A steel arm, box section 40 mm wide, 25 mm high and 3 mm in the wall, trails the drying beam of a floor scrubber. Two side plates grip it, and two M8 bolts run across through plates and arm. The plates have upright slots for the bolts, 9 mm wide and 21 mm long. They slide up and down on the arm to set the beam's tilt, and then only friction holds them.

- Each bolt clamps with 8 kN.
- The arm's hollow walls must not be drawn in, or the grip fades.
- The plates must bear on the arm's sides, 40 mm apart.
- Holes in the arm can be drilled to suit, up to 16 mm.
- Bolts are loosened and tightened again in service, and nothing may drop inside the arm.
- Wet surroundings. Two places in a machine, 1,000 pieces a year.

The clamping force needs a solid path through a hollow arm, so each bolt gets a sleeve. It is a plain piece of S235 tube, 15 mm outside and 9 mm inside, sawn to 40 mm.

The length equals the arm's width. Its ends come flush with the sides, so that the plates press on sleeve and arm together and the sleeve props the 3 mm walls. The 9 mm bore lets an M8 bolt pass without catching. The sleeve is welded into the arm, so it stays in place when the bolt is out. Welds and sleeve ends are then ground flush with the arm's sides, or they would hold the plates off.

Under one bolt it carries 8,000 N / 113.1 mm² = 71 MPa if the arm's walls take nothing. That is well below the yield of 235 MPa. A 12 mm outside would keep the holes smaller in the 25 mm high arm, but it is too little at the ends.

The slots in the plates are as wide as the bore, and leave only two slivers of each end to press on. At 12 mm outside they are 16.3 mm² together. That makes 8,000 N / 16.3 mm² = 490 MPa, twice the yield: the ends would crush and the load would fall on the arm's walls. At 15 mm outside, in 15.2 mm holes, 50.3 mm² bear the load at 159 MPa. That is below the yield, but there is no room for full tightening of a high-strength bolt. The fitter needs a torque limit.

The part in CadQuery (millimetres):

```python
"""Arm sleeve."""

import cadquery as cq

M8_CLEAR = 9
ARM_W = 40
SLEEVE_D = 15  # wide enough to bear on the plates beside their 9 mm slots


def make_arm_sleeve():
    return ring(M8_CLEAR, SLEEVE_D, ARM_W)


def ring(bore, outside, thickness):
    return cq.Workplane("XY").circle(outside / 2).circle(bore / 2).extrude(thickness)


result = make_arm_sleeve()
```
